A sliding steel dog ends the rotation of a robot's column. It lies in a pocket of the base, and your part must keep it there while its head slides freely.

From the pocket's centre: the pocket is 60.6 × 258 and 14 deep, in a machined pad of 112 × 286. The dog's foot is 60 × 90 and 13.7 thick. Its head is 36 × 40, stands on the foot's middle and travels 84 mm each way along the pocket. Eight M10 threads, 18 deep, stand at ±43 across and ±35 and ±105 along.

A pin on the column sweeps over the pad, 16 mm above it. At the motor's peak it pushes the head with 27 kN, 27 mm above the pad. In a crash it pushes there with up to 135 kN, at which the pin bends, and the dog must still stay in its pocket. One a robot, 300 a year.

The push comes above the pad while the foot bears on the pocket's end about 7 mm below it. So the dog tips, and the rear of its foot lifts with about 27 × 34 / 90 = 10 kN. The cover has to hold that.

It is a 12 mm plate of S690, laser-cut, countersunk and painted. A slot of 38 × 210 lets the head travel with 1 mm of play, and 11 mm of plate lie over the foot on each side. Each side takes 5 kN about 6 mm inside the pocket's edge. The foot pushes upward, so it's the screws that hold the plate and not the pad, and they stand 18.5 mm from the load. If that spreads over 40 mm of length, less a hole of 11, a plate of 8 mm would be bent with some 300 MPa. S355 yields at 355, so it would bear the motor's push, with little to spare.

More thickness isn't free. Under the pin there are 16 mm; the plate takes 12, and even button heads, 5.5 mm high, would be struck. So the screws are countersunk and lie flush, and the pin clears them by 4 mm.

A crash would be too much for 8 mm of S355. At 135 kN the foot lifts with 135 × 34 / 90 = 51 kN, five times as much, and would bend such a plate open. The plate's outer edge also prises on the pad, so with eight screws the nearest would be pulled with up to 25.5 × 31.5 / 13 = 62 kN, and an M10 button head of class 10.9 breaks at 48.

So twelve screws hold the cover, at ±20, ±58 and ±105 along: countersunk M10 × 25 of class 10.9, which reach 13 mm into the base. Two screws on each side flank the rear of the foot, which stands at 39 when the dog is at its end, and take 31 kN each, where a countersunk M10 also breaks at 48. Over 60 mm of length, less two countersunk holes, the plate's underside is stretched with some 615 MPa, and S690 yields at 690. Its top is pressed with some 770 beside the screw heads, so it gives a little there in a crash, but it doesn't bend open. The motor's peak bends it with a fifth of that.

The base has only eight threads, so its designer is asked for twelve in their place: M10, 18 deep, at ±43 across and ±20, ±58 and ±105 along.

CAD program (build123d, mm):

```python
"""Stop cover."""

import math
from build123d import *

CLEARANCE = {3: 3.4, 4: 4.5, 5: 5.5, 6: 6.6, 8: 9, 10: 11, 12: 13.5, 16: 17.5, 20: 22, 24: 26}
A1_STOP_R = 295
A1_STOP_ANGLE = 187
DOG_HEAD = (36, 40, 52)
DOG_PAD = (112, 286)
DOG_COVER_T = 12  # of S690, for a crash
DOG_SCREWS = [(u, v) for u in (-43, 43) for v in (-105, -58, -20, 20, 58, 105)]  # two on each side flank the foot's rear
DOG_SINK_D = 22.4  # the countersunk heads lie flush under the column's pin
STOP_D = 56
CUT = Mode.SUBTRACT
DOG_TRAVEL = round(-A1_STOP_R * math.sin(math.radians(A1_STOP_ANGLE)) + (STOP_D + DOG_HEAD[1]) / 2)

with BuildPart() as cover:
    with BuildSketch():
        RectangleRounded(*DOG_PAD, 10)
        RectangleRounded(DOG_HEAD[0] + 2, DOG_HEAD[1] + 2 * DOG_TRAVEL + 2, 3, mode=CUT)
    extrude(amount=DOG_COVER_T)
    with Locations(*[(u, v, DOG_COVER_T) for u, v in DOG_SCREWS]):
        CounterSinkHole(CLEARANCE[10] / 2, DOG_SINK_D / 2, counter_sink_angle=90)

result = cover.part
```
